Design the front foot of a vertical-landing drone that weighs up to 24 kg and also stands on two legs at the tail. It joins the belly on the centreline and touches the ground near x 565, measured aft from a point 6 mm behind the tip of the nose. The belly is 117 mm above the ground at x 560 and 114 mm at x 700, and curves up to both sides; the fuselage is 210 mm wide.

Two 4.1 mm holes go through the belly's centreline at x 580 and 670, where skin and backing strip together are 2.7 mm thick. The foot carries about 205 N at rest; allow 600 N for a landing, with some side load and drag on gravel or stubble. In flight it stands in the airstream. We need 150 a year.

A landing pushes up, back and sideways, and the same piece must be slim in the air. I make it a streamlined hollow strut in sintered PA12, which needs no tool for the flared root or the curved top.

The foot is solid up to z 20, where stones wear it, and thickens from 7 mm on the ground to 12 mm at z 7 and 14.5 mm at z 20. Above that the side walls are about 2 mm up to z 85, and thicken to about 9 mm at the belly. The strut widens to 27 mm at z 85 and then flares into the belly, which spreads the bond and stiffens it against side load. Its top is cut to the belly's shape less a 0.15 mm glue line. The cavity is open there, so loose powder comes out.

Two 4 mm steel dowels take the shear, so the glue doesn't carry it alone. Each sits 12 mm deep in a web 9 mm long and 16 mm deep, and reaches 4 mm up through skin and strip.

CAD program (build123d, mm):

```python
"""Belly fin. Two steel dowels through belly and keel strip locate it and take the shear of a landing."""

import math
from functools import cache
from build123d import *

BOND = 0.15
DRAFT = 2  # degrees, of the fuselage halves at their seam
SINTERED_SEAT = 0.3  # play of a round seat that is bonded in a sintered piece
POD = [
    (-6, 0, 200, 200, 2.0, 2.0),
    (5, 28, 168, 236, 2.0, 2.1),
    (22, 44, 152, 260, 2.0, 2.2),
    (50, 60, 141, 287, 2.0, 2.4),
    (94, 76, 134, 318, 2.0, 2.6),
    (160, 91, 129, 342, 2.1, 2.7),
    (230, 100, 126, 352, 2.2, 3.0),
    (295, 104, 124, 355, 2.2, 3.1),
    (385, 105, 121, 349, 2.2, 3.2),
    (475, 105, 119, 339, 2.1, 3.2),
    (560, 105, 117, 332, 2.1, 3.2),
    (700, 104, 114, 328, 2.1, 3.2),
    (800, 100, 112, 317, 2.6, 3.2),
    (900, 90, 112, 293, 2.9, 3.0),
    (958, 77, 115, 279, 2.8, 2.7),
    (1000, 60, 136, 261, 2.3, 2.3),
    (1025, 44, 155, 244, 2.1, 2.1),
    (1040, 28, 172, 228, 2.0, 2.0),
]
WAIST = 0.42  # height of the widest line, as a share of the depth
BELLY_FIN = [[(0, 548, 582, 7), (2, 543, 588, 10), (7, 541, 594, 12)], [(85, 531, 699, 27)], [(101, 524, 721, 32), (112, 508, 738, 40), (120, 484, 754, 54)]]  # z, nose, tail, thickness
BELLY_FIN_ROOM = [[(20, 543, 603, 10), (124, 530, 735, 30)]]
PEG_X, PEG, PEG_REACH, PEG_WEB = (580, 670), (4, 16), 4, 9  # dowels under the belly, and the webs that hold them
STUB_Z = 234
ACROSS = Location(Plane.YZ)  # stands a flat piece across the aircraft
FLIP = Rot(180, 0, 0)
ON_BASE = (Align.CENTER, Align.CENTER, Align.MIN)


def blend(rows, at, stretch=lambda d: d):
    """The sizes between rows, on curves that pass through them and never overshoot."""
    us = [stretch(r[0] - rows[0][0]) for r in rows]
    u = stretch(max(at - rows[0][0], 0))
    rates = [[(q - p) / (ub - ua) for p, q in zip(a[1:], b[1:])] for a, b, ua, ub in zip(rows, rows[1:], us, us[1:])]
    slopes = [rates[0], *([2 * p * q / (p + q) if p * q > 0 else 0 for p, q in zip(a, b)] for a, b in zip(rates, rates[1:])), rates[-1]]
    k = min(sum(v <= u for v in us), len(rows) - 1) - 1
    h = us[k + 1] - us[k]
    t = (u - us[k]) / h
    return [(1 + 2 * t) * (1 - t) ** 2 * a + t * (1 - t) ** 2 * h * p + t * t * (3 - 2 * t) * b + t * t * (t - 1) * h * q
            for a, b, p, q in zip(rows[k][1:], rows[k + 1][1:], slopes[k], slopes[k + 1])]


def gauge(rows, x, wall):
    """Half width, bottom, top and the two shape figures of a round-nosed body at x, a wall inside its skin."""
    near = [(blend(rows, x + wall * math.sin(t), math.sqrt), wall * math.cos(t)) for t in map(math.radians, range(-84, 85, 6))]
    return (min(r[0] - d for r, d in near), max(r[1] + d for r, d in near), min(r[2] - d for r, d in near), *blend(rows, x, math.sqrt)[3:])


def pod_section(x, wall=0.0):
    """The fuselage's section at x, drawn flat: across and up."""
    half, bottom, top, above, below = gauge(POD, x, wall)
    waist, draft, step, points = bottom + WAIST * (top - bottom), math.tan(math.radians(DRAFT)), 10, []
    for t in map(math.radians, range(-90, 91, step)):
        full, high = (above, top - waist) if t > 0 else (below, waist - bottom)
        r = (abs(math.cos(t)) ** full + abs(math.sin(t)) ** full) ** (-1 / full)
        points.append(Vector(half * r * math.cos(t), waist + (high - draft * half * r * math.cos(t)) * r * math.sin(t)))
    side = Edge.make_spline(points, [Vector(s, draft) * half * math.radians(step) for s in (1, -1)], parameters=list(range(len(points))), scale=False)
    return Face(Wire([side, side.mirror(Plane.YZ)]))


@cache
def pod(wall=0.0):
    """The fuselage from nose to cowl as one solid, or the room a wall inside it."""
    start, end, count = POD[0][0] + wall + 0.2, POD[-1][0] + bool(wall), 60
    stations = [start + (end - start) * (1 - math.cos(math.pi * (k + 0.5) / (count + 3))) / (1 - math.cos(math.pi * (count + 0.5) / (count + 3))) for k in range(count + 1)]
    return Solid.make_loft([Pos(x, 0, 0) * ACROSS * pod_section(x, wall).outer_wire() for x in stations])


def joined(lofts, axis):
    """Lofts that follow each other along an axis, sewn into one solid."""
    ends = [lofts[0].faces().sort_by(axis)[0], lofts[-1].faces().sort_by(axis)[-1]]
    return Solid(Shell(ends + [f for part in lofts for f in part.faces() if f.bounding_box().size.dot(axis.direction) > 1])).fix()


def streamline(nose, tail, thick, edge=1.6):
    """A symmetric section with a round nose and a blunt trailing edge."""
    shares = [(k / 8) ** 2 for k in range(9)]
    side = [(nose + s * (tail - nose), 1.3 * (thick - edge / 3) * math.sqrt(s) * (1 - s) + s * edge / 2) for s in shares]
    points = [Vector(x, h) for x, h in side[:0:-1]] + [Vector(x, -h) for x, h in side]
    return Wire([Edge.make_spline(points, parameters=list(range(len(points)))), Edge.make_line(points[-1], points[0])])


def strut(bays, splay=0.0):
    """A leg that stands on the floor: a loft for each of foot, shank and root fillet."""
    lean = math.tan(math.radians(splay))
    bays = [[*before[-1:], *rows] for before, rows in zip([[], *bays], bays)]
    return joined([Solid.make_loft([Pos(0, (z - STUB_Z) * lean, z) * streamline(*sizes) for z, *sizes in rows], ruled=len(rows) == 2) for rows in bays], Axis.Z)


def slab(x0=-3000, x1=3000, y0=-3000, y1=3000, z0=-3000, z1=3000):
    return Solid.make_box(x1 - x0, y1 - y0, z1 - z0, Plane((x0, y0, z0)))


def on_keel(x):
    """A place on the belly's seam, with z straight down."""
    return Pos(x, 0, gauge(POD, x, 0)[1]) * FLIP


with BuildPart() as fin:
    add(strut(BELLY_FIN))
    add(strut(BELLY_FIN_ROOM) - [on_keel(x) * slab(-PEG_WEB / 2, PEG_WEB / 2, z1=PEG[1]) for x in PEG_X], mode=Mode.SUBTRACT)
    add(Pos(0, 0, -BOND) * pod(), mode=Mode.SUBTRACT)
    with Locations(*[on_keel(x) * Pos(0, 0, -PEG_REACH) for x in PEG_X]):
        Cylinder((PEG[0] + SINTERED_SEAT) / 2, PEG[1], align=ON_BASE, mode=Mode.SUBTRACT)

result = fin.part
```
